- Locks a drive tray's lever shut. A finger presses it in to let the lever go.
- Datum: centre of its 2 mm upright pin, at mid-height; x toward the lever, y forward (mm).
- The lever ends in a tongue 16 high, whose front face slopes from (2.5, 10.9) at the tip to (4.5, 10.3). Its back slopes from (2.5, 10.2) to (4.2, 6.5). Shutting, it arrives from the front.
- A 30 N pull on the lever puts 33 N on that face, outward. It must hold.
- Room: side wall at x -17.9, back wall at y -7.2, 23.5 high. The front face lies at y 13.
- Return spring: 6 across, axis at x -9.5, from the back wall to y 11.
- A fixed rib, its face at x 2, reaching y 5.5 and 1.6 high, can serve as the rest stop.
- Indoors, 35 °C, V-0.
- 36,000 a year.

The button rocks on its pin, so one moulding is key, hook and stop. It is PC-ABS V0, hollow from behind, with a 2 mm face and 1.7 mm walls above and below that carry the pin in 2.2 mm holes.

The hook stands 1.8 mm out of the side. Its underside has the tongue's slope of 0.3, so at mid-contact the pull passes within 0.1 mm of the pin. At the hook's tip the arm is 0.9 mm, about 30 N·mm, and friction of 0.2 gives about 70 N·mm against it. Bending stays under 10 MPa, as the hook is 19 mm high.

Pressed, the button turns 12° until its far rear corner meets the back wall. The hook's tip then clears the tongue by 0.7 mm. The slope on the tongue's back and a bevel on the hook's front let the returning tongue push it aside.

A blade inside the face centres the spring, and a finger rib stands 1.2 mm proud.

CAD program (CadQuery, mm):

```python
"""Latch button. Pressed in, it rocks on its pin: the hook leaves the lever's tongue, and the far corner stops on the back wall.

The origin is the tray's, not the brief's datum: the pin's centre lies at (-31, -9, 13.6). The axes point the same way.
"""

from math import cos, radians, sin
import cadquery as cq

DRAFT = 0.5
FACE_Y = 4
BACK_Y = -18
TRAY_H = 27.2
TRAY_WALL = 1.8
TRAY_MID = TRAY_H / 2
WEB_Y = BACK_Y + TRAY_WALL
PIN_D = 2
LEVER_H = 23
BUTTON_X0, BUTTON_X1, BUTTON_PIN_X, BUTTON_PIN_Y, BUTTON_TILT = -46.2, -28.7, -31, -9, 12
BUTTON_BACK = BUTTON_PIN_Y + (WEB_Y - BUTTON_PIN_Y + (BUTTON_PIN_X - BUTTON_X0) * sin(radians(BUTTON_TILT))) / cos(radians(BUTTON_TILT))
HOOK_L, HOOK_Y, HOOK_RAKE = 1.8, 1.5, 0.3  # the hook's underside rises as it swings away, so that a pull doesn't open it
SPRING_X = -40.5


def pad(end, x0, x1, z0, z1):
    """A rectangular pad or pocket from the button's back, narrowing toward its face."""
    return (
        cq.Workplane("ZX", origin=(0, BUTTON_BACK, 0))
        .center((z0 + z1) / 2, (x0 + x1) / 2)
        .rect(z1 - z0, x1 - x0)
        .extrude(end - BUTTON_BACK, taper=DRAFT)
    )


def spring_peg(start, end):
    """A blade that keeps one end of the button's spring in place."""
    return (
        cq.Workplane("XZ", origin=(SPRING_X, start, TRAY_MID))
        .rect(1.2, 4.6)
        .extrude(start - end, taper=5)
    )


low, high, side, tip = TRAY_MID - LEVER_H / 2, TRAY_MID + LEVER_H / 2, BUTTON_X1 - 1.8, BUTTON_X1 + HOOK_L
root = HOOK_Y + HOOK_RAKE * (tip - side - 1)

hook = (
    cq.Workplane("XY", origin=(0, 0, low + 2))
    .polyline([(side + 1, root), (tip, HOOK_Y), (tip, FACE_Y - 1.5), (tip - 0.8, FACE_Y), (side + 1, FACE_Y)])
    .close()
    .extrude(LEVER_H - 4)
)
finger_rib = cq.Workplane("XY", origin=(side - 1.5, FACE_Y, low + 0.2)).box(2.5, 1.2, LEVER_H - 0.4, centered=False)
pin_hole = cq.Workplane("XY", origin=(BUTTON_PIN_X, BUTTON_PIN_Y, low)).circle((PIN_D + 0.2) / 2).extrude(LEVER_H)

result = (
    pad(FACE_Y, BUTTON_X0, BUTTON_X1, low, high)
    .cut(pad(FACE_Y - 2, BUTTON_X0 - 1, side, low + 1.7, high - 1.7))
    .cut(pad(BUTTON_PIN_Y + 2, side - 1, 0, low + 1.7, high - 1.7))
    .cut(pad(FACE_Y - 1.5, BUTTON_X1 - 0.3, 0, low + 2, high - 2))  # draft under the hook
    .union(spring_peg(FACE_Y - 2, FACE_Y - 4.5))
    .union(hook)
    .union(finger_rib)
    .cut(pin_hole)
)
```
